Lengthwise play between a carriage and the tongue that drives it is to be taken out at each end of the tongue. An M3 bolt hangs vertically in the carriage's pocket and pulls a nut upward; your part turns that pull into a push on the tongue. The nut will be made to match your part.

Measured from the bolt's axis, and upward from the cylinder's bore axis:
- Tongue: aluminium, its end face at 5.5 on one side, 9 wide, from 24 to 30.5 high.
- Pocket: end wall at 4.5 on the other side, which the nut's back needs; roof at 31, width 10.6.

The thrust is 393 N and reverses at every stroke. The tongue must stay free to slip up and down a little. When the bolt is slackened, everything must come loose by itself, even with old grease. The part must not drop out during assembly. 12,000 a year.

A small constant profile with one hole, 12,000 times a year, suits sintered steel: it is pressed lying on its side, so the slope comes straight from the die, and the hole is drilled afterwards.

The slope stands at 60 degrees to the horizontal. With friction on the slope and on the nut's back alike, the pair frees itself below tan 15 = 0.27, which greased steel should stay under. It still turns the bolt's pull into 1.7 times as much push before friction. A steeper slope would push harder but could stick.

The wedge is 1.6 thick at its toe and 4 where the slope ends. It is 6.5 wide and touches the tongue over about 4.8 of height: 393 / 31 = 13 MPa, easy for aluminium.

A tail 1.6 thick lies under the roof and reaches over the bolt, so the wedge hangs there during assembly. Its 3.8 hole lets it shift 0.4 either way on the M3 bolt.

The part in FreeCAD (millimetres):

```python
"""Clamp wedge."""

import math
import FreeCAD as App
import Part
from FreeCAD import Vector

HEAD_L = 38
TABLE = 39.5
BOLT_X = 24.5
POCKET_TOP = 31
WEDGE_W, WEDGE_ANGLE, WEDGE_Z, WEDGE_T, WEDGE_TAIL, WEDGE_HOLE = 6.5, 60, 25.3, 1.6, 3.6, 3.8


def slope(degrees):
    return math.tan(math.radians(degrees))


def on_slope(z):
    """A point of the slope that wedge and nut share, about their bolt."""
    return HEAD_L / 2 - BOLT_X + WEDGE_T + (z - WEDGE_Z) / slope(WEDGE_ANGLE), z


def rounded_side(*corners):
    points = [Vector(x, -WEDGE_W / 2, z) for x, z in corners]
    side = Part.Face(Part.makePolygon(points + points[:1]))
    body = side.extrude(Vector(0, WEDGE_W, 0))
    return body.makeFillet(0.4, [e for e in body.Edges if e.BoundBox.YLength > WEDGE_W / 2])


def wedge_side():
    """It hangs on the bolt by its tail, and bears on the pocket's roof and the tongue's end."""
    face, tail = HEAD_L / 2 - BOLT_X, POCKET_TOP - WEDGE_T
    return rounded_side((face, WEDGE_Z), on_slope(WEDGE_Z), on_slope(tail), (WEDGE_TAIL, tail), (WEDGE_TAIL, POCKET_TOP), (face, POCKET_TOP))


wedge = wedge_side().cut(Part.makeCylinder(WEDGE_HOLE / 2, TABLE))

result = wedge
Part.show(result)
```
